We need a diagonal for the four-post pylon that carries a helicopter's gearbox and rotors. One goes in each side of the pylon and keeps it from leaning.

Take the top of the frame rail as height 0, and the middle between two posts as x = 0. The posts are 40 mm square steel tube (S355) with a 4 mm wall and corners rounded by 6 mm, and their facing sides are at x = -180 and x = +180. The brace's axis meets the left post at height 35 and the right post at height 365, in the posts' middle plane.

The worst side load is 1 g on 420 kg plus the tilted rotors' pull, 5.3 kN in all. It comes in at the posts' tops, at height 626. Two braces share it, but the posts lever on them, so allow 6.2 kN along each, in pull or push. It lives outdoors at sea. Quantity: 12 a year.

The two points are 360 mm apart and 330 mm different in height, so the brace is 488 mm long on its axis and rises at 42.5 degrees. I saw it from 30 mm square S355 tube with a 2 mm wall and mitre both ends by that angle. The two cuts are parallel and each end sits flat on its post for welding.

The load comes in above the brace, so I took the posts as hinged at both ends, which is the worst case. The brace's axis crosses the posts' own axes 367 mm apart in height, so 2.65 kN a side × 626 / 367 is 4.5 kN level, or 6.1 kN along the brace. That is small for this tube: 6,200 N on about 214 mm² is 29 MPa, and at this length it would yield long before it buckled. What settles the width is the joint. A 30 mm tube on a 40 mm post leaves 5 mm each side for the weld. That strip lies on the post's rounded corner: under a 3 mm fillet the post falls away by 1.5 mm, which the weld must fill. The same steel as the posts welds without special filler, and paint protects the whole frame afterwards.

The part in build123d (millimetres):

```python
"""Pylon brace, drawn upright: z runs along its axis from the left post's face, x toward its upper side. FLOOR_Z is the top of the frame rail, the brief's height 0."""

import math
from build123d import *

BEAM_Z = 830
BEAM_HIGH = 60
TUBE = 40
TUBE_WALL = 2.5
BRACE = 30
BRACE_WALL = 2
BRACE_RISE = 330
FLOOR_Z = BEAM_Z + BEAM_HIGH / 2 + TUBE
POST_XY = 200


def sin(degrees):
    return math.sin(math.radians(degrees))


def cos(degrees):
    return math.cos(math.radians(degrees))


def facing(point, normal, x_dir=None):
    """A place at point whose z runs along normal."""
    return Plane(point, x_dir=x_dir, z_dir=normal).location


def block(xs, ys, zs, radius=0, at=Pos(), mode=Mode.ADD):
    """A box between the given limits, with its upright corners rounded."""
    with BuildSketch(Plane(at * Pos(sum(xs) / 2, sum(ys) / 2, zs[0]))) as outline:
        if radius:
            RectangleRounded(xs[1] - xs[0], ys[1] - ys[0], radius)
        else:
            Rectangle(xs[1] - xs[0], ys[1] - ys[0])
    extrude(outline.sketch, zs[1] - zs[0], mode=mode)


def box_tube(wide, high, wall, low, top, corner=2):
    block((-wide / 2, wide / 2), (-high / 2, high / 2), (low, top), corner * wall)
    block((wall - wide / 2, wide / 2 - wall), (wall - high / 2, high / 2 - wall), (low, top), (corner - 1) * wall, mode=Mode.SUBTRACT)


def mitre_ends(length, angle):
    """Two cuts through the axis at 0 and length, rising with x; parallel, unless angle is a pair."""
    for z, keep, slope in zip((0, length), (Keep.TOP, Keep.BOTTOM), angle if isinstance(angle, tuple) else (angle, angle)):
        split(bisect_by=Plane((0, 0, z), z_dir=(-sin(slope), 0, cos(slope))), keep=keep)


def slant(start, end, normal):
    """Place, length and mitre of a tube from start to end, between two faces square to normal."""
    line, normal = Vector(end) - Vector(start), Vector(normal)
    lean = line.normalized() * line.normalized().dot(normal) - normal
    return facing(start, line, lean), round(line.length, 2), round(line.get_angle(normal), 2)


BRACE_PLACE, BRACE_LENGTH, BRACE_MITRE = slant((TUBE / 2 - POST_XY, POST_XY, FLOOR_Z + 35), (POST_XY - TUBE / 2, POST_XY, FLOOR_Z + 35 + BRACE_RISE), (1, 0, 0))
length = BRACE_LENGTH
size = BRACE
mitre = BRACE_MITRE

with BuildPart() as tube:
    box_tube(size, size, TUBE_WALL if size == TUBE else BRACE_WALL, -size, length + size)
    mitre_ends(length, mitre)

result = tube.part
```
